Fitters tip the head of a trowelling robot to change its blades. To do so they pull out two pivots by hand, one at each side. Design this pivot.

- Datum: the outer face of a steel ear; depths run inward.
- Ear and guide have a 20.2 mm bore from 0 to 29.4 mm. A link's bronze bush, 20 mm bore, lies from 29.9 to 45.9 mm. A steel cheek with a reamed 20 mm hole lies from 46.4 to 52.7 mm.
- The link swings on the pivot under 1.7 kN.
- A sprung 5 mm ball presses radially on the pivot at a depth of 17.9 mm, and must hold it in.
- A split ring, 40 mm across and of 1.6 mm wire, is the handle.
- Wet cement; gloved hands; 200 a year.

The pivot must be strong in place yet come out with one pull. I turn it from C45 bar in one piece and zinc plate it.

The shank is 19.96 mm, a running fit in the bush and cheek. It goes 3 mm past the cheek, so the cheek is engaged over its full thickness, and a 1.5 mm chamfer leads it through the bores. A 24 mm collar lands on the ear and sets the depth.

The ball drops into a groove 3 mm wide and about 1 mm deep. A groove works at any angle, so the fitter need not line anything up. Outside the collar there is a 16 mm neck and a 22 mm head, cross drilled 6 mm for the ring.

The link's load is shared by guide and cheek. Over a span of about 24 mm it bends the pin with 10 N·m, or 13 MPa. The size follows from the bores, not from strength.

The model, in OpenSCAD:

```openscad
// Wrist pin. Z runs outward from the robot's middle; the ear's outer face, from which the brief's depths run inward, is at Z = EAR_OUT = 120.35.

$fn = 96;
eps = 0.01;

T_PLATE = 6.35;
ARM_Y = 114;
POST = 40;
POST_IN = ARM_Y - POST;
EAR_OUT = ARM_Y + T_PLATE;
RING_Y = ARM_Y + 34;
PIN_D = 20;
PIN_PLAY = 0.04;
END_PLAY = 0.5;
BUSH_L = 16;
CHEEK_IN = POST_IN - T_PLATE;
LINK_PIN_HALF = POST_IN + BUSH_L + 2 * END_PLAY;
GUIDE_IN = LINK_PIN_HALF;
PIN_TIP = CHEEK_IN - 3;
PIN_NECK = [EAR_OUT + 17, EAR_OUT + 20];
DETENT = [3, 18];
DETENT_Y = (GUIDE_IN + ARM_Y) / 2;

d = PIN_D - PIN_PLAY;
width = DETENT[0];
root = DETENT[1];
collar = PIN_NECK[0];
neck = PIN_NECK[1];

function toward(p, q, run) = p + (q - p) / norm(q - p) * run;

// The half section of a turned piece from [diameter, z] corners; a third number is the corner's chamfer.
module half_section(corners) {
    n = len(corners);
    points = [for (c = corners) [c[0] / 2, c[1]]];
    polygon([
        for (k = [0 : n - 1])
            each len(corners[k]) > 2
                ? [for (j = [k + n - 1, k + 1]) toward(points[k], points[j % n], corners[k][2])]
                : [points[k]]
    ]);
}

difference() {
    rotate_extrude()
        half_section([
            [0, PIN_TIP], [d, PIN_TIP, 1.5],
            [d, DETENT_Y - width / 2], [root, DETENT_Y - width / 2],
            [root, DETENT_Y + width / 2], [d, DETENT_Y + width / 2],
            [d, EAR_OUT], [24, EAR_OUT], [24, collar],
            [16, collar], [16, neck], [22, neck],
            [22, RING_Y + 7, 1.5], [0, RING_Y + 7]
        ]);

    translate([0, 0, RING_Y])
        rotate([90, 0, 0])
            cylinder(d = 6, h = 22 + 2 * eps, center = true);
}
```
